Each outer end of a steel horse's bit mouthpiece is to finish in gold, next to the ring and against the lips. This part is that finish.

Sizes are from the flat end face of the steel bar:
- The bar is 18 mm across. A spigot 13.9 mm across stands 2 mm out from the face, with a 0.3 mm chamfer.
- A ring of 7 mm wire crosses the bar, its axis 4.5 mm behind the face. Its passage has an 8.5 mm throat, 8 mm long, and opens on R8 at both ends, so the two mouths spread past the face at the bar's rim. The ring must stay clear there.
- The ring pulls on the steel only. The part sees chewing, knocks, saliva and buffing.
- It must never come off or lose its colour, and may hold no lead or cadmium.
- Lips rub on it, so no step or sharp edge.

Quantity: 10,000 a year.

Buffing would wear through a plated skin, so I make the cap solid, in lead-free C260 brass. It is round apart from the ring's passage, which makes it a quick turned part from bar. Bare brass does tarnish in saliva and air, so as drawn the cap misses one need: it loses its colour between polishings. The gold runs right through, so each buffing brings it back, and the bit must at least go out with a note to polish the caps when they dull. To keep its colour without polishing, the cap must be of a solid high-gold dental alloy instead, which would cost more than the rest of the bit.

The outside is a shallow dome, 4.5 mm high on an 18 mm crown radius, with an R2.5 corner that runs into the bar's 18 mm diameter without a step. The socket is 14 mm across and 2.1 mm deep. That leaves 0.05 mm a side round the spigot, a gap that cadmium-free silver braze fills. The rim is 2 mm thick, and the brass over the socket's inner corner is about 0.9 mm.

The ring's mouths notch the rim on two sides. If they were cut beforehand, the cap would have to be brazed at an exact angle. I cut them through brass and steel together after brazing, so the surfaces run on across the seam, and round their lips to R0.5.

The model, in FreeCAD:

```python
"""End cap. A shallow dome, flush with the butt."""

import math

import FreeCAD as App
import Part
from FreeCAD import Vector

MOUTH_WIDTH = 127
WIRE_D = 7
EYE_PITCH, EYE_PLAY = 35, 1  # the two bars' inner ends are eyes on a middle link; a pull draws them apart by their play
BUTT_X, BUTT_D = 53.5, 18  # the butt is the bar's flat end, here measured from the centre of its eye; the standard 18 mm thickness at the ring
BORE_D, THROAT_L = 8.5, 8
FLARE_R, LIP_ROUND = 8, 0.5  # the mouths curve away faster than the ring, so that it clears their lips; alike all round
BORE_X = (MOUTH_WIDTH + WIRE_D - EYE_PITCH - EYE_PLAY) / 2
CAP_H, CROWN_R, CORNER_R = 4.5, 18, 2.5
SOCKET_D, SPIGOT_L, BRAZE_PLAY, SEAT_CHAMFER = 14, 2, 0.1, 0.3
SOCKET_DEPTH = SPIGOT_L + BRAZE_PLAY


def ring_bore():
    """The ring's passage along y: a drilled throat that opens on a radius into each mouth."""
    reach = BORE_D / 2 + FLARE_R
    end_y = BUTT_D / 2 + LIP_ROUND
    throat_y = THROAT_L / 2
    sweep = math.asin((end_y - throat_y) / FLARE_R)
    mouth_r = reach - FLARE_R * math.cos(sweep)
    axis = Vector(0, 0, 1)
    lower = Part.ArcOfCircle(Part.Circle(Vector(reach, -throat_y, 0), axis, FLARE_R), math.pi, math.pi + sweep)
    upper = Part.ArcOfCircle(Part.Circle(Vector(reach, throat_y, 0), axis, FLARE_R), math.pi - sweep, math.pi)
    ends = Part.makePolygon([
        Vector(mouth_r, end_y, 0),
        Vector(0, end_y, 0),
        Vector(0, -end_y, 0),
        Vector(mouth_r, -end_y, 0),
    ])
    throat = Part.makeLine(Vector(BORE_D / 2, -throat_y, 0), Vector(BORE_D / 2, throat_y, 0))
    profile = Part.Wire([*ends.Edges, lower.toShape(), throat, upper.toShape()])
    return Part.Face(profile).revolve(Vector(0, 0, 0), Vector(0, 1, 0), 360)


# The corner round touches the side at corner_z and the crown at crown_start
crown_z = CAP_H - CROWN_R
corner_x = BUTT_D / 2 - CORNER_R
corner_z = crown_z + math.sqrt((CROWN_R - CORNER_R) ** 2 - corner_x**2)
scale = CROWN_R / (CROWN_R - CORNER_R)
crown_start = Vector(corner_x * scale, 0, crown_z + (corner_z - crown_z) * scale)

# Midpoints of the two arcs, by their angles from the z axis
crown_angle = math.asin(corner_x / (CROWN_R - CORNER_R))
crown_mid = Vector(CROWN_R * math.sin(crown_angle / 2), 0, crown_z + CROWN_R * math.cos(crown_angle / 2))
corner_angle = (crown_angle + math.pi / 2) / 2
corner_mid = Vector(corner_x + CORNER_R * math.sin(corner_angle), 0, corner_z + CORNER_R * math.cos(corner_angle))

top = Vector(0, 0, CAP_H)
side_end = Vector(BUTT_D / 2, 0, corner_z)
outline = Part.makePolygon([
    top,
    Vector(0, 0, SOCKET_DEPTH),
    Vector(SOCKET_D / 2, 0, SOCKET_DEPTH),
    Vector(SOCKET_D / 2, 0, SEAT_CHAMFER),
    Vector(SOCKET_D / 2 + SEAT_CHAMFER, 0, 0),
    Vector(BUTT_D / 2, 0, 0),
    side_end,
])
corner = Part.Arc(side_end, corner_mid, crown_start).toShape()
crown = Part.Arc(crown_start, crown_mid, top).toShape()
profile = Part.Wire([*outline.Edges, corner, crown])
cap = Part.Face(profile).revolve(Vector(0, 0, 0), Vector(0, 0, 1), 360)

# Both mouths of the ring bore notch the rim; they are cut through cap and bar together, after brazing
cap = cap.cut(ring_bore().translated(Vector(0, 0, BORE_X - BUTT_X)))
lips = [
    edge
    for edge in cap.Edges
    if not edge.Degenerated
    and isinstance(edge.Curve, Part.BSplineCurve)
    and edge.CenterOfMass.Length > BUTT_D / 2 - LIP_ROUND
]
result = cap.makeFillet(LIP_ROUND, lips)
Part.show(result)
```
